For maintenance, a raised platform rests on two steel props, each hinged between a pair of these parts on a scissor frame.

Datum: the hinge axis, with X along the frame toward the prop's free end and Y square to it.
- The parts are carried by an 80 x 80 x 5 mm cross tube with 10 mm corner radii. Its near face is at X = -130 and its middle at Y = 0.
- Hinge pin: 20 mm.
- The prop stands up to 77.5 degrees from X. A 10 mm cross dowel in it, 45 mm from the hinge, must then meet this part and stop it.
- Prop load: 25.5 kN on a pair; the dowel presses with up to 23 kN on a pair.
- 80 a year, for a welded and painted frame.

Each part takes half the load in its own plane, so flat plate is right: 8 mm S355, laser-cut and tumbled, with the pair's holes drilled in line after welding.

A fork grips three faces of the cross tube. It sets the part's angle on the tube, and its height within about 1 mm, and gives weld on all three. The prongs are about 20 mm deep and end where the tube's corner radius begins. An 80 mm tube may measure 80.8 mm within its 1% tolerance, and an opening of 80.5 mm, which slides onto a tube of true size, is then 0.3 mm too narrow. So the opening is 81.3 mm, 0.5 mm wider than the largest tube. The fork is centred on the tube for tacking. That leaves a gap of 0.65 mm on either side of a tube of true size, and 1.05 mm on the smallest, of 79.2 mm, which the fillet welds bridge.

Bending is worst at the tube's face: 12.75 kN x 130 mm over a section 120 x 8 mm is 86 MPa. Beyond it the lower edge tapers to a 26 mm radius under the pin. The hole is 20.25 mm. The pin takes the dowel's push as well as the prop load. The frame then stands at 16 degrees, so the load lies 74 degrees from X, and a pair takes 23 - 25.5 x cos 74 = 16 kN along X and 24.5 kN along Y, together 29.3 kN. Bearing pressure is 14.6 kN / (20 x 8 mm) = 91 MPa, which S355 bears easily. The dowel's push eases the bending at the tube.

The front edge is the prop's stop. Raised, the dowel's centre is 9.7 mm in front of the hinge, so the edge lies at 4.7 mm. It runs up to Y = 60, past the contact at 44.

CAD program (FreeCAD, mm):

```python
"""Prop ear. Built about the prop's pin. Its fork takes three faces of the cross tube, and the raised prop's dowel meets its front edge."""

import math
import FreeCAD as App
import Part
from FreeCAD import Vector

THRUST_TUBE = (100, 100, 8)  # the cylinders' cross beams
CROSS_TUBE = (80, 80, 5)
ARM = 2600
CROSS_AT = [(160, 1150), (160, 2440), (1450, 2440)]  # cross tubes of each stage, from the arm's lower pin
END_FLOAT = 0.5
TUBE_OVERSIZE = 0.8  # the cross tube may be 1% over its size
UPPER_PIN = (500, 120)
THRUST_OFFSET = (200, 115)  # from a cylinder's pin to the middle of its cross beam
PROP_AT = 330
PROPPED = 16
PROP_SEAT = 25
PROP_EAR_T = 8
PROP_EAR_R = 26
PROP_PRONG = 20
PROP_HOLE = 20.25
PROP_DOWEL, PROP_STOP = (10, 40), 45  # the cross dowel that meets the ears, and its distance from the pin
PROPPED_STAGE = ARM * math.sin(math.radians(PROPPED))
PROP_ALONG = UPPER_PIN[0] - THRUST_OFFSET[0] - THRUST_TUBE[0] / 2 + PROP_SEAT + PROPPED_STAGE * math.sin(math.radians(PROPPED)) - PROP_AT
PROP_ACROSS = UPPER_PIN[1] - THRUST_OFFSET[1] - THRUST_TUBE[1] / 2 + PROPPED_STAGE * math.cos(math.radians(PROPPED))
PROP_SWING = math.degrees(math.atan2(PROP_ACROSS, PROP_ALONG))

side, _, wall = CROSS_TUBE
face, half = CROSS_AT[1][0] + side / 2 - PROP_AT, side / 2 + PROP_PRONG
back, front = face - side + 2 * wall, PROP_STOP * math.cos(math.radians(PROP_SWING)) - PROP_DOWEL[0] / 2

# the round nose runs from under the pin up to the front edge
nose_start = Vector(0, -PROP_EAR_R, 0)
nose_end = Vector(front, math.sqrt(PROP_EAR_R**2 - front**2), 0)
nose = Part.Arc(nose_start, Vector(PROP_EAR_R, 0, 0), nose_end).toShape()
edges = Part.makePolygon([
    nose_end,
    Vector(front, half, 0),
    Vector(back, half, 0),
    Vector(back, -half, 0),
    Vector(face + PROP_PRONG, -half, 0),
    nose_start,
]).Edges
ear = Part.Face(Part.Wire([nose] + edges)).extrude(Vector(0, 0, PROP_EAR_T))

# the fork's slot and the pin's hole
slot = side + TUBE_OVERSIZE + END_FLOAT
ear = ear.cut(Part.makeBox(side, slot, PROP_EAR_T + 2, Vector(face - side, -slot / 2, -1)))
ear = ear.cut(Part.makeCylinder(PROP_HOLE / 2, PROP_EAR_T + 2, Vector(0, 0, -1)))

result = ear
Part.show(result)
```
